Two pads on a coating robot's elbow cover each carry a flanged fitting, one for air and one for signals, and each joint must keep out powder and water to IP67, with some oil about. A pad's top is 31 mm square with corners of about 5.5 mm, a 16 mm hole in the middle and four M3 threads on a 22 mm square; the flat metal flange above it is 36 mm square, and when its screws are tight it should stand 0.8 mm off the pad. Design the seal between them for 600 joints a year.

Both faces are flat and the screws are close together, so a flat gasket is enough; an O-ring would need a groove cut in every pad. Nitrile stands the oil and wash water.

I cut it by laser from 1 mm sheet, which needs no tool. Squeezed to 0.8 mm it is compressed by 20%.

The outline is 31 mm square with 5 mm corners, matching the pad, so the flange covers it fully. The middle hole is 16 mm, like the pad's, and keeps the way for cable or air fitting clear. Four 3.4 mm holes let the M3 screws through. Between each of them and the middle hole 5.9 mm of rubber remain, so water that creeps down a screw still has a seal to pass. Outside the screws there are 2.8 mm towards the sides and, at the narrowest, 2.6 mm towards the rounded corners.

The model, in FreeCAD:

```python
"""Fitting gasket."""

import FreeCAD as App
import Part
from FreeCAD import Vector

GASKET = 1
CLEARANCE = {3: 3.4, 4: 4.5, 5: 5.5, 6: 6.6}
PAD_W = 32
PAD_SCREWS = 22
PAD_HOLE = 16

width = PAD_W - 1
corner = 5

gasket = Part.makeBox(width, width, GASKET, Vector(-width / 2, -width / 2, 0))
upright = [e for e in gasket.Edges if e.BoundBox.ZLength > GASKET / 2]
gasket = gasket.makeFillet(corner, upright)

holes = [Part.makeCylinder(PAD_HOLE / 2, 4 * GASKET, Vector(0, 0, -2 * GASKET))]
for x in (-PAD_SCREWS / 2, PAD_SCREWS / 2):
    for y in (-PAD_SCREWS / 2, PAD_SCREWS / 2):
        holes.append(Part.makeCylinder(CLEARANCE[3] / 2, 4 * GASKET, Vector(x, y, -2 * GASKET)))
gasket = gasket.cut(holes)

result = gasket
Part.show(result)
```
